A switchboard's column of breaker plates leaves an opening at its top and another at its bottom, with live bus behind. One piece should close either, turned over as needed. It must resist a finger pressing with 10 N.

Take the edge of the last plate as zero and measure away from the breakers; widths are from the centre line. The plates' faces lie 24 behind the cabinet's front. Two galvanised rails, with seats 25.5 behind the front, begin 328 out (252 at the bottom) and have M6 threads 340 out, at 27.1. The rails end at 56.7 at the top and at 38.2 at the bottom. The next cover starts at 51.7 at the top and 39.2 at the bottom, and its flange comes down to 24 behind the front. Gutter covers do the same from 326 outward.

The rails must earth the piece. Indoors; 2,000 a year.

I use an angle of 1.5 mm steel, 698 mm wide, with a face 62 mm high and one fold 14 mm deep. It is laser-cut, bent once and powder coated.

At the top it spans 656 mm between the rails. A flat strip would bow 10 × 656³ / (48 × 210,000 × 17.4) = 16 mm under the finger; the fold makes it some forty times as stiff. The fold lies on the edge away from the breakers. A face of 62 mm, set 2.1 mm from the last plate, carries it past the ends of the rails, with 6 mm to spare at the top, so it can run the full width without notches. The face then reaches 12 mm behind the upper cover's edge and 25 mm behind the lower one's.

The two 7 mm holes lie 25 mm from the plain edge, which suits the threads at both places. Their seats are masked from paint for earthing.

The model, in OpenSCAD:

```openscad
// End filler. An angle that closes the opening above or below the rows, from the edge that lies toward them.

$fn = 96;

COVER_T = 1.5;
CLEAR_6 = 7;
PLATE_FOLD = 14;
FILLER_H = 62;
FILLER_W = 698;  // its ends lie under the gutter covers
FILLER_SCREW = [340, 25];
BOTH = [-1, 1];
eps = 0.01;

function arc(centre, r, from, to, steps = $fn / 4) =
    [for (i = [0:steps])
        let (a = from + (to - from) * i / steps)
        centre + r * [cos(a), sin(a)]];

// The section of the folded sheet. The bend has one thickness inside.
module folded(width, height, t) {
    centre = [2 * t, height - 2 * t];
    polygon(concat(
        [[width, height]],
        arc(centre, 2 * t, 90, 180),
        [[0, 0], [t, 0]],
        arc(centre, t, 180, 90),
        [[width, height - t]]
    ));
}

module filler() {
    difference() {
        rotate([90, 0, 90])
            linear_extrude(height = FILLER_W, center = true)
                folded(PLATE_FOLD, FILLER_H, COVER_T);

        for (s = BOTH)
            translate([s * FILLER_SCREW[0], COVER_T / 2, FILLER_SCREW[1]])
                rotate([90, 0, 0])
                    cylinder(d = CLEAR_6, h = COVER_T + 2 * eps, center = true);
    }
}

filler();
```
